Two rollers pinch a guidewire of 0.36 to 0.89 mm with up to 25 N, and this is the gripping face of one of them, on a knurled aluminium core 23 mm across and 12 mm long. The roller axes settle 30.35 mm apart with the thickest wire in; the driven roller passes up to 0.4 N m, and both slide 4 mm each way along their axes from mid stroke, with the wire across the middle, to roll it without letting it near the edge. For a wire under 0.55 mm, a gap screw is set by hand to hold the rollers apart, so that their faces do not touch. Six are needed a year.

Grip and rolling pull in different directions. A soft face holds the wire well but lets it sink in and squirm when it is rolled. I use a hard rubber, a urethane of about 95 Shore A.

The outside is 30 mm, which leaves 3.5 mm of rubber on the core. With the axes at 30.35 mm, a 0.89 mm wire dents each face by (0.89 - 0.35) / 2 = 0.27 mm, a small part of the wall. Under the same force a 0.36 mm wire would sink in at least as far, and 2 x 0.27 = 0.54 mm is more than its thickness: the faces would meet, and rub on each other as they slide. For such a wire the gap screw must first be turned in until light shows between the faces.

The face uses the core's full 12 mm. At the end of a 4 mm slide the wire is 2 mm from the edge, and 1.5 mm from the 0.5 mm chamfer.

It is moulded straight onto the knurled core, in a mould that parts at the outer chamfer, so no seam crosses the running face. At 0.4 N m the bond carries 35 N over 867 mm², or 0.04 MPa. A pushed-on ring could creep sideways under the sliding.

The model, in CadQuery:

```python
"""Tread."""

import cadquery as cq

ROLLER_D = 30
TREAD_W = 12
TREAD_EDGE = 0.5
CORE_D = 23

result = (
    cq.Workplane("XY")
    .circle(ROLLER_D / 2)
    .extrude(TREAD_W)
    .edges("%CIRCLE")
    .chamfer(TREAD_EDGE)
    .cut(cq.Workplane("XY").circle(CORE_D / 2).extrude(TREAD_W))
)
```
